This is the fixed one of the two contacts inside a vacuum interrupter. It carries 630 A, is pressed on with 2,000 N, and has to break 20 kA many times without welding or burning through in one spot. Its stem is 25 mm in diameter and ends in a spigot 12 mm across and 3 mm long; the stem's shoulder stands 8 mm from the plane where the contacts meet. The moving contact is its mirror image, arrives on the same axis at about 0.7 m/s and withdraws by 11 mm. A metal shield with a bore of 62 mm surrounds both. There is no gas and no lubricant, and nothing may give off vapour except under the arc. Make 3,600 a year.

Pure copper would weld, so I use copper-chromium, pressed and sintered, then turned on both sides and slotted. The disc is 44 across, which leaves 9 mm to the shield, and 8 thick as the stem asks.

An arc that stands still burns a pit. Four slots, 3 wide, run from inside the disc out through the rim, all leaning the same way. They force the current round toward the rim, and its field drives the arc along. With a mirrored partner the slots lie on each other face to face, so both discs drive the same way. The slots' inner edges stay 12.8 from the centre, just clear of the stem's joint. A recess in the face, 26 × 1, keeps the contacts from touching in the middle, where the arc would start away from the slots. One 16 across would be too small: it would end 8 from the centre and the slots begin at 12.8, so the contacts could still touch on a ring 4.8 wide that has no slots and lies over the stem. At 26 the recess ends 13 from the centre, just past the slots' inner ends, and leaves a flat ring 6.5 wide to touch on. The moving contact needs the same 26 × 1 to stay the mirror image, and I ask that of its designer. The rim is rounded to 2.5 on the face, against field peaks in the open gap.

The part in CadQuery (millimetres):

```python
"""Contact disc."""

import cadquery as cq

DISC_D = 44
DISC_T = 8
DISC_SPIGOT, DISC_RECESS, DISC_SLOTS, DISC_SLOT_AT, DISC_SLOT_W = (12, 3), (26, 1), 4, 14, 3  # diameter and depth; the recess reaches the slots' inner ends

part = (
    cq.Workplane("XY")
    .circle(DISC_D / 2)
    .extrude(DISC_T)
    .faces("<Z").edges().fillet(2.5)
    .faces(">Z").edges().fillet(1.5)
)

recess = cq.Workplane("XY").circle(DISC_RECESS[0] / 2).extrude(DISC_RECESS[1])
spigot = (
    cq.Workplane("XY", origin=(0, 0, DISC_T - DISC_SPIGOT[1]))
    .circle(DISC_SPIGOT[0] / 2)
    .extrude(DISC_SPIGOT[1])
)
part = part.cut(recess).cut(spigot)

slot = (
    cq.Workplane("XY")
    .center(DISC_D / 4 + DISC_SLOT_W, DISC_SLOT_AT)
    .slot2D(DISC_D / 2 + DISC_SLOT_W, DISC_SLOT_W)
    .extrude(DISC_T)
)
for i in range(DISC_SLOTS):
    part = part.cut(slot.rotate((0, 0, 0), (0, 0, 1), i * 360 / DISC_SLOTS))

result = part
```
